Female contact for one pole of a car-charging socket, joining a plug's pin to a fixed lead.

- Pin: Ø6, round, enters no more than 22 mm.
- Current: 32 A for hours; lead 6 mm², stranded copper.
- Sliding force: at most 15 N.
- Housing, in mm from the inner end stop of its tube: bore Ø9.6 at the stop, widening slightly; a Ø10.9 counterbore from 25.6; a retaining face at 30.5 with a Ø6.8 hole for the tail; shroud ends at 43.5.
- Water may reach the tube. It must not pass the counterbore.
- The pin may arrive slightly off centre.
- 14,600 matings in ten years, −25 to +50 °C.
- Four in each charger: 80,000 a year.

The shape is round throughout, so I turn it from free-cutting brass C360, slit it and plate it with silver for a low, lasting contact resistance.

Two crossed slits, 1 wide and 22 long, make four fingers in the Ø8.6 sleeve. The bore grips on a 4 mm land at Ø5.7, so each finger opens by 0.15; behind it the bore is relieved to Ø6.2. Bending is about 3 × 100,000 × 1.0 × 0.15 / 18² = 140 MPa, well inside brass's elastic range. Each finger presses with roughly 7 N, which at a friction of 0.3 gives 8 N of sliding force. In the tube the sleeve has 0.5 all round, to open and to follow the pin.

The slit section is 23 mm², or 1.4 A/mm².

A Ø10.6 collar, 2.5 thick, rests on the retaining face. In front of it is room for an 8.5 × 1.5 O-ring between sleeve and counterbore. The Ø6.4 tail has a 3.6 bore, 8 deep, where the lead is soldered.

CAD program (build123d, mm):

```python
"""Power contact.

Built with its mouth at z = 0 and its tail toward +z. With the collar on the retaining face, the mouth lies 0.5 behind the tube's end stop.
"mouth", COLLAR_Z and TAIL_Z are depths behind the charger's front face, where the end stop is at 15.5.
"""

from build123d import *

POWER_SIZES = dict(mouth=16, tube=13.8, pin=6, sleeve=8.6, collar=10.6, barrel=6.4, wire=3.6, slit=1, land=4, relief=22)
COLLAR_Z = 43.5
COLLAR_T = 2.5
TAIL_Z = 57
PINCH = 0.3
PIN_BORE = 24
SLIT_L = 22
WIRE_BORE = 8
UP = (Align.CENTER, Align.CENTER, Align.MIN)


def contact_outside(size):
    """(radius, z) from the mouth to the tail."""
    collar, length = COLLAR_Z - size["mouth"], TAIL_Z - size["mouth"]
    sleeve, rim, barrel = size["sleeve"] / 2, size["collar"] / 2, size["barrel"] / 2
    return [(sleeve - 0.3, 0), (sleeve, 0.3), (sleeve, collar), (rim, collar), (rim, collar + COLLAR_T), (barrel, collar + COLLAR_T), (barrel, length - 0.3), (barrel - 0.3, length)]


def contact_inside(size):
    """(radius, z) of the pin's bore: a land at the mouth grips the pin, and a relief behind it clears the pin to beyond its tip."""
    bore, free, land, relief = (size["pin"] - PINCH) / 2, size["pin"] / 2 + 0.1, size["land"], size["relief"]
    return [(bore + 0.3, 0), (bore, 0.3), (bore, land), (free, land + 1), (free, relief), (bore, relief + 1), (bore, PIN_BORE)]


size = POWER_SIZES

inside, wire, length = contact_inside(size), size["wire"] / 2, TAIL_Z - size["mouth"]
with BuildPart() as sleeve:
    with BuildSketch(Plane.XZ):
        Polygon(*contact_outside(size), (wire, length), (wire, length - WIRE_BORE), (0, length - WIRE_BORE - 0.6 * wire),
                (0, PIN_BORE + 0.6 * inside[-1][0]), *inside[::-1], align=None)
    revolve(axis=Axis.Z)
    with PolarLocations(0, 2, angular_range=180):
        Box(size["slit"], 20, SLIT_L, align=UP, mode=Mode.SUBTRACT)

result = sleeve.part
```
